- Carries the push of a solenoid's armature to a valve spool; loose at both ends.
- Datum: the fixed pole's face. At rest the armature stands 4 mm in front of it, and the spool's stem 25.5 mm behind it.
- The pin must touch both, and lie flush with the pole once the armature has seated.
- Guide: a 4.5 mm hole, 24.5 mm long, through the pole piece. Oil has to pass along it.
- The armature's solid web is 5 mm wide; the stem is 6 mm.
- Load: about 120 N if the spool sticks near the end of travel.
- It crosses the magnet's working gap and must not carry flux over it.
- In hydraulic oil; 100,000 a year.

The length follows from the two contacts: 25.5 + 4 = 29.5 mm. It sets where the armature stands at rest, so both ends are faced.

A magnetic pin would bridge the gap and take flux away from the pull. Hence 304 stainless, as bright bar that needs no work on its diameter.

At 4 mm it has 0.25 mm all round in the hole, enough for oil to pass, and still lands inside the armature's 5 mm web. The 0.3 mm chamfers leave end faces of 3.4 mm. There, 120 N gives 120/9.1 = 13 MPa. The chamfers also keep burrs out of the hole.

The model, in build123d:

```python
"""Push pin, along X. Its origin is the end at the spool's stem; at rest the pole's face is at x = 25.5, and the armature is toward +X."""

from build123d import *

BODY_L = 68
END = BODY_L / 2
BORE_X = -1.2
SHANK_L = 8
STROKE = 4
SPOOL_X = BORE_X + STROKE / 2
RETAINER_T = 1
SHOULDER = END - SHANK_L - RETAINER_T - SPOOL_X
STEM_L = STROKE + 1.5
POLE = 22
PUSH_D, PUSH_FROM = 4, SPOOL_X + SHOULDER + STEM_L - END
PUSH_L = POLE + STROKE - PUSH_FROM


def turned(*profile):
    """A round piece about X, from its (x, radius) outline."""
    with BuildPart() as piece:
        with BuildSketch():
            Polygon(*profile, align=None)
        revolve(axis=Axis.X)
    return piece.part


def rod(d, x0, x1, bore=0):
    return turned((x0, bore / 2), (x1, bore / 2), (x1, d / 2), (x0, d / 2))


with BuildPart() as pin:
    add(rod(PUSH_D, 0, PUSH_L))
    chamfer(pin.edges().filter_by(GeomType.CIRCLE), 0.3)

result = pin.part
```
